Each upright of a tray conveyor's leg frame carries up to 2 kN from a 136 x 56 x 12 mm pad under the rail down to a 70 x 50 mm foot plate. Measured from the floor, the foot plate's top is at 82 mm, the pad's underside at 478 mm, and a 30 mm square cross rung meets the upright's inner side at 300 mm; on the rear side a cable tray with slots 7 mm high is to be held at 410 mm. The hall is wet and dusty, and 640 uprights are needed a year.

Between foot plate and pad there are 396 mm, so the leg is a plain length of tube with two square saw cuts, welded at both ends.

I take 60 x 40 x 2.5 mm mild steel. It fits on the foot plate with 5 mm all round for the weld, and its 60 mm side gives the rung a broad face. The section has about 460 mm², so 2 kN gives 4 MPa; the wall is chosen for welding and for the thread, not for strength.

One hole is tapped M6 through the rear wall, 328 mm from the lower end. The 2.5 mm wall gives 2.5 threads, enough for a light cable tray. Front legs get the same hole, unused, so that all 640 are one piece. The frame is painted after welding. The paint doesn't reach the inside of the tube, and an unused hole left open lets the hall's water in, so after painting each one is closed with a stainless M6 x 6 set screw and thread locker. It is turned in flush: the front legs' holes face inward, where the watering's drain pan passes with 2 mm to spare, too little for a plug with a head.

The part in FreeCAD (millimetres):

```python
"""Line leg. Its lower end lies on z = 0, the foot plate's top, 82 over the floor; its rear is toward +y."""

import FreeCAD as App
import Part
from FreeCAD import Vector

FRONT = Vector(0, -1, 0)
RAIL_H = 140
LINE_Z = 560
LEG_W = 60
LEG_D = 40
LEG_WALL = 2.5
PAD_T = 12
FOOT_Z = 70
DUCT_Z = 410


def rounded_bar(w, h, r, length):
    """Solid bar along z from 0, with its long edges rounded."""
    box = Part.makeBox(w, h, length, Vector(-w / 2, -h / 2, 0))
    long_edges = [e for e in box.Edges if e.BoundBox.ZLength > length / 2]
    return box.makeFillet(r, long_edges)


def tube(w, h, wall, length):
    """Rectangular hollow section along z from 0."""
    outer = rounded_bar(w, h, 2 * wall, length)
    inner = rounded_bar(w - 2 * wall, h - 2 * wall, wall, length)
    return outer.cut(inner)


def leg_length(axis_z):
    return axis_z - RAIL_H / 2 - 2 * PAD_T - FOOT_Z


# Tapped M6; where it holds no cable tray, a flush set screw closes it after painting
DUCT_HOLE = Vector(0, LEG_D / 2, DUCT_Z - FOOT_Z - PAD_T)
axis_z = LINE_Z

leg = tube(LEG_W, LEG_D, LEG_WALL, leg_length(axis_z))
result = leg.cut(Part.makeCylinder(6 / 2, LEG_WALL, DUCT_HOLE, FRONT))
Part.show(result)
```
